The oil in a tap changer's switch gets dirty and must be drawn off from above, right down to the floor. This part leads it up from the floor to a steel pipe that hangs from the removable lid. Heights are from the floor's upper face.

- A pocket in the floor, 16.2 mm across and 20 mm deep, holds the foot.
- The steel pipe, 16.7 mm inside, slips over the top 20 mm as the lid goes on. The top is at +1040 mm.
- On the way up it passes three rows of live contacts, 200 mm apart, which belong to different phases. It must not bridge them.
- Sludge lies on the floor and should be drawn off too.
- Mineral oil up to 95 °C; no load but the suction and the push of a rubber seal at the top.
- 200 a year.

A metal tube would short the insulation between the contact rows, so this one is wound glass fibre and epoxy. It insulates, stands hot oil, and bonds well into the floor's pocket.

The outside is 16 mm, which fits the pocket with 0.2 mm for glue and the steel pipe with 0.7 mm of play. The bore is 12 mm, leaving a 2 mm wall that keeps a tube of this length stiff enough to stand by itself.

It is 1060 mm long: 20 mm in the pocket and 1040 mm above the floor.

The pocket closes the lower end, so oil enters by an 8 mm hole drilled across the tube, 26 mm from its foot. The hole starts 2 mm above the floor. That is low enough to draw the sludge and high enough to stay clear of glue squeezed from the pocket.

Sawing and one drilled hole are the only work on the bought tube.

The model, in build123d:

```python
"""Dip tube. z = 0 is its foot, 20 mm below the floor's upper face.
CYLINDER_Z and DIP_TOP are heights above the transformer's base, and DIP_FOOT is the foot's height above CYLINDER_Z."""

from build123d import *

CYLINDER_Z = 370
DIP_D = 16
DIP_BORE = 12
DIP_FOOT = 10
DIP_TOP = 1440
DIP_INLET = 26
CUT = Mode.SUBTRACT


def boss(d, start, end, mode=Mode.ADD):
    """A cylinder from point to point in the open part."""
    way = Vector(end) - Vector(start)
    with Locations(Plane(start, z_dir=way).location):
        Cylinder(d / 2, way.length, align=(Align.CENTER, Align.CENTER, Align.MIN), mode=mode)


def drill(d, start, end):
    boss(d, start, end, CUT)


def cross_hole(d, z, reach=60):
    drill(d, (0, -reach, z), (0, reach, z))


def holes(d, points):
    """Round holes in the open sketch."""
    with Locations(*points):
        Circle(d / 2, mode=CUT)


def ring(outside, bore, height, hole=0, points=()):
    """A disc, ring, flange or tube standing on z = 0."""
    with BuildPart() as part:
        with BuildSketch():
            Circle(outside / 2)
            if bore:
                Circle(bore / 2, mode=CUT)
            if hole:
                holes(hole, points)
        extrude(amount=height)
    return part.part


DIP_L = DIP_TOP - CYLINDER_Z - DIP_FOOT

with BuildPart() as part:
    add(ring(DIP_D, DIP_BORE, DIP_L))
    cross_hole(8, DIP_INLET)

result = part.part
```
